This mount joins a servo to the vertical ball screw of a screwdriving robot. Heights count from the top face of the bearing block below, positions from the screw's axis. The block's 22 mm bore holds two bearings whose outer rings end 2 mm below that face; a shim of 0.1 to 0.6 mm goes on them, and the mount must hold them down. A 17 mm locknut rises to 4.5 mm and the screw's end to 17 mm.

A 19 mm coupling stands from 7 to 33 mm. Its two clamp screws, 6 mm off the axis at 11 and 29 mm, are tightened from the front. The block has M4 threads on a 46 mm circle at 135 and 315 degrees. The servo has a 40 mm square flange, a 30 mm pilot, M4 holes on a 46 mm circle and a shaft 25 mm long. A cover lies 23.5 mm in front. The screw pushes up with at most 450 N; 300 are needed yearly.

Motor and screw must share one axis, so I mill a single block of 6061-T6 with a locating fit at each end. The height follows from the shafts: 17 mm of screw, 3 mm of gap and 25 mm of motor shaft make 45 mm.

Below, a 21.96 mm spigot enters the bearing bore. It is 1.7 mm long, and with a 0.3 mm shim it just fills the 2 mm above the rings, which touches them but doesn't yet clamp them. So the shim is chosen on assembly: the thinnest that keeps the mount just off the block until its screws are tightened. Fitting the mount then also clamps the bearings. Above, a 30 mm bore takes the motor's pilot and leaves 5.5 mm round the coupling. An 18.5 mm hole through the 4 mm floor clears the locknut.

Upward thrust passes through the spigot into two long M4 screws, at most 225 N each. They use one diagonal and the motor's threads the other. Two 8 mm holes in front let a key reach the coupling. At 44 mm square, the mount keeps 1.5 mm from the cover.

CAD program (OpenSCAD, mm):

```openscad
// Z motor mount. Its spigot clamps the bearing pair through a shim; two side holes reach the coupling's screws.

$fn = 96;
eps = 0.01;

function ring(d, angles) = [for (a = angles) d / 2 * [cos(a), sin(a)]];

CENTRE = [[0, 0]];
M4 = 4;
M4_PITCH = 0.7;
M4_CLEAR = 4.5;
M4_COUNTERBORE = [8, 4.5];
LEAD_IN = 0.5;
SHIM_T = 0.3;  // DIN 988, chosen on assembly from 0.1 to 0.6 so that a bearing pair is nipped when its cap is down
SMALL_MOTOR_BOLTS = ring(46, [45, 225]);
TOP_BLOCK_Z = 614;
TOP_BLOCK_T = 19;
Z_BEARING_FLOOR = 3;
MOUNT_W = 44;
MOUNT_H = 45;
MOUNT_BOLTS = ring(46, [135, 315]);
COUPLING_Z = 640;
MOUNT_Z = TOP_BLOCK_Z + TOP_BLOCK_T;
COUPLING_SCREWS_Z = [COUPLING_Z + 4, COUPLING_Z + 22];

half = MOUNT_W / 2;
spigot_h = TOP_BLOCK_T - Z_BEARING_FLOOR - 14 - SHIM_T;

module top(z, pattern) {
    for (p = pattern) translate([p[0], p[1], z]) children();
}

module front(y, pattern) {
    for (p = pattern) translate([p[0], y, p[1]]) rotate([90, 0, 0]) children();
}

module drill(d, depth) {
    translate([0, 0, -depth]) cylinder(d = d, h = depth + eps);
}

// A blind thread, with its core hole three pitches deeper.
module tap(m, pitch, depth) {
    drill(m, depth);
    drill(m - pitch, depth + 3 * pitch);
}

module counterbore(clear, head, depth) {
    drill(clear, depth);
    drill(head[0], head[1]);
}

// A bore that fits, with its lead-in.
module seat(d, depth) {
    drill(d, depth);
    translate([0, 0, -LEAD_IN])
        cylinder(r1 = d / 2, r2 = d / 2 + LEAD_IN + eps, h = LEAD_IN + eps);
}

module rounded_square(w, r) {
    offset(r = r) square(w - 2 * r, center = true);
}

difference() {
    union() {
        linear_extrude(MOUNT_H) rounded_square(MOUNT_W, 3);
        translate([0, 0, -spigot_h]) cylinder(d = 21.96, h = spigot_h + eps);
    }
    top(MOUNT_H, CENTRE) seat(30, MOUNT_H - 4);
    top(MOUNT_H, CENTRE) drill(18.5, MOUNT_H + 4);
    top(MOUNT_H, MOUNT_BOLTS) counterbore(M4_CLEAR, M4_COUNTERBORE, MOUNT_H + eps);
    top(MOUNT_H, SMALL_MOTOR_BOLTS) tap(M4, M4_PITCH, 9);
    front(-half, [for (z = COUPLING_SCREWS_Z) [6, z - MOUNT_Z]]) drill(8, 14);
}
```
